A nail machine's ram runs to and fro in an open-topped iron guide. The piece that closes the guide also forms the ram's upper running face. Datum: front end and centre line of the guide's top; x points back along the stroke.

- Guide: 185 × 128 mm, with a way 80.5 mm wide. M10 screws pass down through it into the bed at x 17, 93 and 169, y ±54.
- Ram: hardened steel, 72 mm wide, 763 strokes of 90 mm a minute. Its play in height is 0.05 mm.
- Load: as the head is pressed, the rising connecting rod lifts the ram with up to 60 kN × 0.056 = 3.4 kN.
- Oil: two lines with M8 × 1 fittings arrive from above. One feeds the running face at x 65, y 0; the other feeds a groove in the ram at x 93, y −27, which leads to its wrist pin.
- One per machine, 120 a year.

The upward push comes with each blow, so this is a bearing as well as a lid. GJL-300 runs well against hardened steel when oiled, and needs no separate liner. The cover is milled from bar, and its underside is scraped flat: with 0.05 mm of play, a bowed face would pinch the ram.

It covers the guide's whole 185 × 128 mm and is 19 mm thick. Taken as a beam between the screw rows, 108 mm apart, it sees 3,400 × 108 / 4 / (185 × 19² / 6) = 8 N/mm². At the edge of an oil hole it rises to as much as three times that, 25 N/mm², which is still little for an iron with a strength of 300 N/mm². Stiffness is the real gain, as the ram must stay in line with the dies.

Six plain 11 mm holes let the long screws clamp cover and guide to the bed together. Two threaded ports, each with a 4 mm drilling, open straight onto the ram at the places given. The wrist pin is thus oiled without a hose on the moving ram.

The part in OpenSCAD (millimetres):

```openscad
// Ram cover. The origin lies on the guide's top, 175 mm behind its front end: add 175 to x for the brief's places.

$fn = 96;

CLEAR_10 = 11;
GUIDE_X = [-175, 10];
GUIDE_Y = 64;
RAM_COVER_T = 19;
GUIDE_SCREWS = [for (x = [-158, -82, -6], y = [-54, 54]) [x, y]];
RAM_OIL_X = -110;
WRIST_OIL_AT = [-82, -27];
eps = 0.01;

module bore(d, bottom, top) {
    translate([0, 0, bottom])
        cylinder(d = d, h = top - bottom);
}

// M8 x 1, with its drilling.
module oil_port(top, bottom) {
    bore(8, top - 8, top + eps);
    bore(7, top - 11, top + eps);
    bore(4, bottom - eps, top + eps);
}

difference() {
    translate([GUIDE_X[0], -GUIDE_Y, 0])
        cube([GUIDE_X[1] - GUIDE_X[0], 2 * GUIDE_Y, RAM_COVER_T]);

    for (place = GUIDE_SCREWS)
        translate(place)
            bore(CLEAR_10, -eps, RAM_COVER_T + eps);

    for (place = [[RAM_OIL_X, 0], WRIST_OIL_AT])
        translate(place)
            oil_port(RAM_COVER_T, 0);
}
```
